A charging plug parks in a plastic socket on a wall holder. Design the plate behind it, one for both socket types.

It sits between two steel cheeks, 100 mm apart, and leans at 45°, facing out and down. Put the datum on its front face, midway between the cheeks, y upward along the slope. The holder's other parts leave room from y = -94 to 40.

One socket has 4.5 mm screw holes at (±32, 14) and (±24, -68), the other at (±32, 14) and (±32, -50). Sockets go on last, when the back can no longer be reached.

Before that, two M8 bolts behind the plate fix the holder to the wall. Their horizontal axes cross it at (0, -47) and (0, 7), and a 20 mm socket wrench must pass along each.

Drivers pull plugs out with about 60 N. Outdoor use, rain included; 6,000 a year.

Nobody can hold a nut behind this plate, so the threads are in the plate itself. Six M4 holes serve both sockets, because their upper pairs coincide. In 2 mm steel each thread has nearly three turns.

The blank is 100 x 122 mm, from y = -86 to 36: full width between the cheeks, and clear of the holder's other parts at both ends. The flat blank is laser-cut, tapped in a jig, welded between the cheeks and powder-coated with them, its six threads plugged so that the powder does not clog them.

A slot of 90 x 28 mm in the middle lets the wrench through to both wall bolts. Seen horizontally, the slope and the 2 mm sheet shorten it to 90 × cos 45° - 2 × sin 45° = 62 mm. The bolts are 38 mm apart in height and the wrench adds 20 mm, 58 mm in all.

If one screw, 18 mm from its cheek, took all 60 N over 36 mm of plate, the stress would be 60 × 18 / (36 × 2² / 6) = 45 MPa, well under yield.

The model, in OpenSCAD:

```openscad
// Socket plate. Takes either dummy socket; the anchors are reached through its slot.

$fn = 96;

STOUT = 2;
HOLDER_W = 104;
CHADEMO_DROP = 18;
CCS_SOCKET_HOLES = [[-32, 14], [32, 14], [-24, -68], [24, -68]];
CHADEMO_SOCKET_HOLES = [for (y = [32, -32], x = [-32, 32]) [x, y]];

eps = 0.01;

function about(centre, places) = [for (p = places) centre + p];

function socket_taps() = concat(
    CCS_SOCKET_HOLES,
    about([0, -CHADEMO_DROP], [for (p = CHADEMO_SOCKET_HOLES) if (p[1] < 0) p])
);

module block(x0, x1, y0, y1, z0, z1) {
    translate([x0, y0, z0])
        cube([x1 - x0, y1 - y0, z1 - z0]);
}

module holes(d, start, end, places) {
    for (p = places)
        translate([p[0], p[1], start - eps])
            cylinder(d = d, h = end - start + 2 * eps);
}

// Slot along y, sized over its round ends.
module slot(length, width) {
    hull()
        for (side = [-1, 1])
            translate([0, side * (length - width) / 2])
                circle(d = width);
}

half = HOLDER_W / 2 - STOUT;

difference() {
    block(-half, half, -86, 36, -STOUT, 0);
    translate([0, -19, -STOUT - eps])
        linear_extrude(height = STOUT + 2 * eps)
            slot(90, 28);
    holes(4, -STOUT, 0, socket_taps());
}
```
